We need 1,500 a year of the plate between a vacuum valve's body and air drive, working in air, 2.2 kg at most. With heights from its underside, it lies on a 178 mm flange with four M8 threads on a 160 mm circle and a flush bellows plate of 86 mm bore; it takes a 79 mm spring (62 inside) at 5 mm, a guide's 30 x 12 mm spigot, a sliding 20 mm stem with 20 x 2.5 mm O-ring, and at 15 mm a 105 mm cylinder with 102 x 2 mm O-ring and two M6 screws on a 120 mm circle, in line with opposite M8 threads. The spring gives 2.3 kN up and air 5.8 kN down; the piston's hub, at 22.5 mm when shut, must land after 1.5 mm to catch the spring; the bellows breathes into a flange notch 74 mm out, midway between threads.

Mass decides the material. The plate holds about 0.39 litre of metal, which is 1.1 kg in aluminium and 3.1 kg in steel, against 2.2 kg allowed. It sees no vacuum, so 6061 will do, turned, then drilled and tapped, with the breathing groove milled.

A spigot 104.9 mm wide centres the cylinder. Its groove leaves 1.5 mm for the 2 mm ring, a squeeze of 25%. The spigot's top is at 21 mm, so the piston lands on it after 1.5 mm and keeps the spring caught when the drive is taken off.

The spring stands in a ring-shaped seat 5 mm deep, with 0.75 mm of play on each side. 

The stem passes a 20.3 mm hole without touching, because the guide below steers it. Its seal lies in a 24.2 mm groove, squeezed about 15%.

A groove 4 mm wide and 2 mm deep runs from inside the bellows plate's bore to the notch, so the bellows can breathe.

CAD program (OpenSCAD, mm):

```openscad
// Bonnet plate.

$fn = 96;
FN_LARGE = 360;  // turned faces

EDGE = 0.5;  // chamfer on machined edges
BONNET_D = 178;
NOTCH_W = 4;
BONNET_PCD = 160;
SPRING_D = 79;
SPRING_WIRE = 8.5;
SPRING_SEAT_W = 10;
SPRING_SEAT_DEPTH = 5;
SPRING_MEAN_D = SPRING_D - SPRING_WIRE;
BONNET_T = 15;
CYLINDER_D = 105;
SPIGOT_H = 6;
SPIGOT_D = CYLINDER_D - 0.1;
SCREW_CLEAR = 9;  // M8
HEAD_BORE = 14;
HEAD_DEPTH = 8.5;
BARREL_SCREW = 6;
BARREL_GROOVE_Z = 1.8;
BARREL_GROOVE_W = 2.8;
STEM_GLAND_D = 24.2;
STEM_GLAND_Z = 14.5;
STEM_GLAND_W = 3.3;
STEM_HOLE = 20.3;
VENT_FROM = 36;  // groove from the bellows' inside to the notch
VENT_TO = 78;
VENT_DEPTH = 2;
LOBE_PCD = 120;
GUIDE_SPIGOT_D = 30;
GUIDE_SPIGOT_L = 12;
STEM_D = 20;
BARREL_RING_D = 102;

eps = 0.01;
top = BONNET_T + SPIGOT_H;

module on_circle(pcd, count = 4, start = 45) {
    for (k = [0 : count - 1])
        rotate(start + 360 * k / count)
            translate([pcd / 2, 0, 0])
                children();
}

module half_section() {
    polygon([
        [GUIDE_SPIGOT_D / 2, EDGE],
        [GUIDE_SPIGOT_D / 2 + EDGE, 0],
        [BONNET_D / 2 - EDGE, 0],
        [BONNET_D / 2, EDGE],
        [BONNET_D / 2, BONNET_T - EDGE],
        [BONNET_D / 2 - EDGE, BONNET_T],
        [SPIGOT_D / 2, BONNET_T],
        [SPIGOT_D / 2, top - EDGE],
        [SPIGOT_D / 2 - EDGE, top],
        [STEM_HOLE / 2, top],
        [STEM_HOLE / 2, GUIDE_SPIGOT_L + EDGE],
        [GUIDE_SPIGOT_D / 2, GUIDE_SPIGOT_L + EDGE]
    ]);
}

module tube(outside, bore, length) {
    linear_extrude(length)
        difference() {
            circle(d = outside, $fn = FN_LARGE);
            circle(d = bore, $fn = FN_LARGE);
        }
}

module counterbore_hole() {
    translate([0, 0, -eps])
        cylinder(d = SCREW_CLEAR, h = BONNET_T + 2 * eps);
    translate([0, 0, BONNET_T - HEAD_DEPTH])
        cylinder(d = HEAD_BORE, h = HEAD_DEPTH + eps);
}

module vent() {
    translate([0, 0, -eps])
        linear_extrude(VENT_DEPTH + eps)
            hull()
                for (y = [VENT_FROM, VENT_TO])
                    translate([0, -y])
                        circle(d = NOTCH_W);
}

difference() {
    rotate_extrude($fn = FN_LARGE)
        half_section();

    // barrel ring groove
    translate([0, 0, BONNET_T + BARREL_GROOVE_Z])
        tube(CYLINDER_D, BARREL_RING_D, BARREL_GROOVE_W);

    // stem gland
    translate([0, 0, STEM_GLAND_Z])
        tube(STEM_GLAND_D, STEM_D, STEM_GLAND_W);

    // spring seat
    translate([0, 0, -eps])
        tube(SPRING_MEAN_D + SPRING_SEAT_W, SPRING_MEAN_D - SPRING_SEAT_W, SPRING_SEAT_DEPTH + eps);

    // bonnet screws
    on_circle(BONNET_PCD)
        counterbore_hole();

    // M6 barrel screws, in line with two opposite bonnet screws
    on_circle(LOBE_PCD, count = 2)
        translate([0, 0, -eps])
            cylinder(d = BARREL_SCREW, h = BONNET_T + 2 * eps);

    vent();
}
```
